A user squeezes this part, dips it in a drop of blood, lets go to draw the blood up, and squeezes again to deliver it. It must give at least 35 µL, and not over 50, into a funnel that is Ø5 mm at its mouth and Ø3 mm 1.2 mm further down. The squeeze, between finger and thumb over a length of about 16 mm, should take under 20 N. Each one is used for a single sample at 15 to 40 °C and thrown away; 250,000 a year are needed, as cheaply as possible.

A bulb and a pipe in one piece is the cheapest pump there is. I blow-mould it in LDPE, which is soft enough to squeeze, with the far end closed and round and the tip trimmed open.

The barrel is Ø3.3 with a 0.25 mm wall. Under 16 mm of thumb it holds 6.2 × 16 = 99 µL. I estimate that a 2.2 mm squeeze displaces 63 µL and takes 14 N. The folds keep some set, so about 37 µL come back up and are delivered. That is close to the 35 needed and has to be tested on first mouldings.

The tip is Ø2 and 9.5 mm long, thin enough to dip into the funnel's mouth and leave room for air to escape. Every section holds the same plastic, so the tip's wall is thicker, about 0.5 mm, and its bore just under 1 mm. At 61 mm overall, the fingers stay well away from the blood.

The model, in build123d:

```python
"""Transfer tube."""

from math import sqrt
from build123d import *

TUBE_L, TUBE_D, TAPER_L = 61, 3.3, 11
TIP_L, TIP_D, SHOULDER_L, SHOULDER_D = 9.5, 2, 1.5, 2.7
TUBE_T = 0.25  # in the barrel, which is squeezed flat; the narrower tip has the same plastic in a thicker wall


def tube_bore(d):
    """The bore where the tube is d across: every section holds the same plastic."""
    return sqrt(d**2 - 4 * TUBE_T * (TUBE_D - TUBE_T))


def tube_form(inside=False):
    tip, shoulder, barrel = ((tube_bore(d) if inside else d) / 2 for d in (TIP_D, SHOULDER_D, TUBE_D))
    neck, end = (barrel, TUBE_L - TUBE_D / 2), (0, TUBE_L - TUBE_D / 2 + barrel)
    with BuildPart() as form:
        with BuildSketch(Plane.XZ):
            with BuildLine():
                Polyline(end, (0, 0), (tip, 0), (tip, TIP_L), (shoulder, TIP_L + SHOULDER_L), (barrel, TIP_L + SHOULDER_L + TAPER_L), neck)
                RadiusArc(neck, end, -barrel)
            make_face()
        revolve(axis=Axis.Z)
    return form.part


with BuildPart() as tube:
    add(tube_form())
    add(tube_form(inside=True), mode=Mode.SUBTRACT)

result = tube.part
```
